This block tops a hot melt piston pump and leads glue from the barrel to the pipe that takes it down to the manifold under the tank, at 180 °C and up to 100 bar; 200 a year. Datum is the pump axis on the underside, which lies on the tank top. The barrel's neck, M26 × 1.5 with a 24 × 2 O-ring, enters on the axis; the pipe's, M14 × 1.5 with an 11 × 2 O-ring, 50 mm behind it. Both reach 10 mm in. A 14 mm rod leaves upwards through a 14 × 22 × 6 lip seal under an M26 × 1 gland. Four M5 threads in the tank top lie at ±27 and ±42 mm. Above stand an air cylinder on four M6 tie rods, 48 mm square, and a switch bracket with M4 screws at ±15 and 63 mm. The deck's opening is 76 mm wide, from 54 mm in front to 80 mm behind.

All the neighbours meet in one place, so a single block avoids joints that could leak. I mill it from 6061, which carries the tank's heat up and keeps the glue liquid. It measures 70 × 123 × 40 mm.

The glue's way is one 8 mm hole, drilled from the rear face at 14 mm height. It crosses the pipe's port and ends in the barrel's, just above both 10 mm necks. An M12 × 1.5 plug closes its mouth.

At 100 bar the barrel is pushed out with 573 mm² × 10 = 5.7 kN. About 6 mm of M26 thread takes it at some 23 MPa of shear, low enough for aluminium that softens with long heat.

Seal pocket and gland pilot share one reamed 22 mm bore, so the rod runs true to its seal. The fixing screws' heads sink 7.5 mm. Hard anodising is masked.

CAD program (FreeCAD, mm):

```python
"""Pump head."""

import math
import FreeCAD as App
import Part
from FreeCAD import Vector

X, Z = Vector(1, 0, 0), Vector(0, 0, 1)
SIDES = (-1, 1)
# ways into the part, as turns of the z axis
UP, DOWN, FORWARD = (App.Rotation(X, angle) for angle in (0, 180, 90))

M4 = (4, 0.7)
M6 = (6, 1)
M26_FINE = (26, 1)
M12_PLUG, M14, M26 = ((d, 1.5) for d in (12, 14, 26))
SEAL_CONE = 30  # angle of a seal's lead-in to the axis
CLEAR = {3: 3.4, 4: 4.5, 5: 5.5, 6: 6.6, 8: 9}


def bore(at, way, d, depth, flat=False, lead=0, thread=()):
    """A hole from the face at `at`. Its depth is that of the full diameter.

    flat: flat floor in place of the drill's point
    lead: width of the lead-in for a seal
    thread: major diameter, depth
    """
    r = d / 2
    if thread:
        major, thread_depth = thread
        wall = [(major / 2, 0), (major / 2, thread_depth), (r, thread_depth)]
    elif lead:
        wall = [(r + lead, 0), (r, lead / math.tan(math.radians(SEAL_CONE)))]
    else:
        wall = [(r, 0)]
    tip = 0 if flat else r / math.tan(math.radians(59))
    points = [(0, 0), *wall, (r, depth), (0, depth + tip), (0, 0)]
    profile = Part.Face(Part.makePolygon([Vector(u, 0, v) for u, v in points]))
    shape = profile.revolve(Vector(0, 0, 0), Z, 360)
    shape.Placement = App.Placement(Vector(*at), way * App.Rotation(Z, 30))
    return shape


def tapped(at, way, thread, depth, drilled=None, flat=False):
    d, pitch = thread
    return bore(at, way, round(d - pitch + 0.01, 1), drilled or depth + 3 * pitch, flat, thread=(d, depth))


def corners(a, b):
    return [(i * a, j * b) for i in SIDES for j in SIDES]


CLAMP_SCREW_Y = 15
SEAL_PLAY = 0.2
PIPE_OFFSET = 50
LIP_D = 22
LIP_H = 6
HEAD_W, HEAD_H, HEAD_FRONT, HEAD_REAR, HEAD_SINK, HEAD_WAY_Z = 70, 40, -50, 73, 7.5, 14
GLAND_IN = 13
GLAND_THREAD_L = 10
RING_GROOVE = 3
HEAD_SCREWS = corners(27, 42)
TIE_RODS = corners(24, 24)
BRACKET_Y = 48
BRACKET_FOOT = 15
BRACKET_SCREWS = [(s * CLAMP_SCREW_Y, BRACKET_Y + BRACKET_FOOT) for s in SIDES]

HEAD_HOLES = []
for y, groove, thread in ((0, 27, M26), (PIPE_OFFSET, 14.5, M14)):
    HEAD_HOLES += [
        bore((0, y, 0), UP, groove, RING_GROOVE, flat=True, lead=0.3),
        tapped((0, y, RING_GROOVE), UP, thread, 9.5, 15, flat=True),
    ]
HEAD_HOLES += [
    bore((0, 0, 0), UP, 14.5, 24),
    tapped((0, 0, HEAD_H), DOWN, M26_FINE, 8.5, GLAND_THREAD_L, flat=True),
    bore((0, 0, HEAD_H - GLAND_THREAD_L), DOWN, LIP_D,
         GLAND_IN - GLAND_THREAD_L + LIP_H + SEAL_PLAY, flat=True, lead=0.4),
    tapped((0, HEAD_REAR, HEAD_WAY_Z), FORWARD, M12_PLUG, 12.5, 15, flat=True),
    bore((0, HEAD_REAR, HEAD_WAY_Z), FORWARD, 8, HEAD_REAR - 10),
]
for x, y in HEAD_SCREWS:
    HEAD_HOLES += [
        bore((x, y, HEAD_H), DOWN, 10, HEAD_SINK, flat=True),
        bore((x, y, HEAD_H), DOWN, CLEAR[5], HEAD_H + 0.5),
    ]
HEAD_HOLES += [tapped((x, y, HEAD_H), DOWN, M6, 12) for x, y in TIE_RODS]
HEAD_HOLES += [tapped((x, y, HEAD_H), DOWN, M4, 11.5) for x, y in BRACKET_SCREWS]

part = Part.makeBox(HEAD_W, HEAD_REAR - HEAD_FRONT, HEAD_H, Vector(-HEAD_W / 2, HEAD_FRONT, 0))
for hole in HEAD_HOLES:
    part = part.cut(hole)

result = part.removeSplitter()
Part.show(result)
```
